Between a robot's shoulder servo and its arm shaft, the two axes never line up exactly. A loose middle piece has to carry the turning and nothing else.

- Servo side: a tongue 5.94 mm wide across a 28 mm disc. Its tip is the datum; the disc's face lies 6 mm behind it. Four M3 button heads stand 1.65 mm proud of that face, on a 21.5 mm circle at 45 degrees to the tongue.
- Shaft side: a tongue of the same width, also across 28 mm, at right angles. Its tip is 4 mm ahead of the datum, and the flange behind it starts at 8.5 mm.
- Torque: 2.4 N m in use, 5.9 N m at stall, in both directions.
- Motion: 80 degrees to and fro at 60 degrees a second.
- Little play and no lubrication; it runs indoors next to microphones.
- It must come out sideways once the servo is drawn back.
- 600 a year.

This is the floating disc of an Oldham coupling: two crossed slots, each sliding on one tongue, take up the offset between the axes. I choose acetal because it slides dry and quietly on metal. The blank is cut from 28 mm round bar, and the slots are milled.

The disc is 12 mm long and grips each tongue over 4 mm. The slots are 4.5 mm deep, so a 3 mm web stays between them, 0.5 mm from each tongue tip. The disc floats 0.5 mm towards the shaft, but only 2 − 1.65 = 0.35 mm towards the servo, where it meets the screw heads first. No end thrust reaches the servo.

At stall the pressure rises from the middle of a slot towards its ends. Its peak is 6 × 5,900 / (4 × 28²) = 11 N/mm², and in normal use under 5, which acetal bears. Slots 6.0 mm wide leave 0.06 mm of play on each tongue, about 0.1 degree each way over the 28 mm diameter. Nothing holds the disc but the tongues, so it needs no fasteners.

The model, in build123d:

```python
"""Coupling disc. Its lower slot slides on the servo side's tongue, its upper slot on the shaft side's.

z = 0 is the face towards the servo, 4 mm behind the brief's datum; z runs towards the shaft.
"""

from build123d import *

UP = (Align.CENTER, Align.CENTER, Align.MIN)
DOWN = (Align.CENTER, Align.CENTER, Align.MAX)
TONGUE_W = 6
TONGUE_GRIP = 4
END_FLOAT = 0.5
COUPLING_D = 28
DISC_L = 12

with BuildPart() as disc:
    Cylinder(COUPLING_D / 2, DISC_L, align=UP)
    Box(TONGUE_W, COUPLING_D + 1, TONGUE_GRIP + END_FLOAT, align=UP, mode=Mode.SUBTRACT)
    with Locations((0, 0, DISC_L)):
        Box(COUPLING_D + 1, TONGUE_W, TONGUE_GRIP + END_FLOAT, align=DOWN, mode=Mode.SUBTRACT)

result = disc.part
```
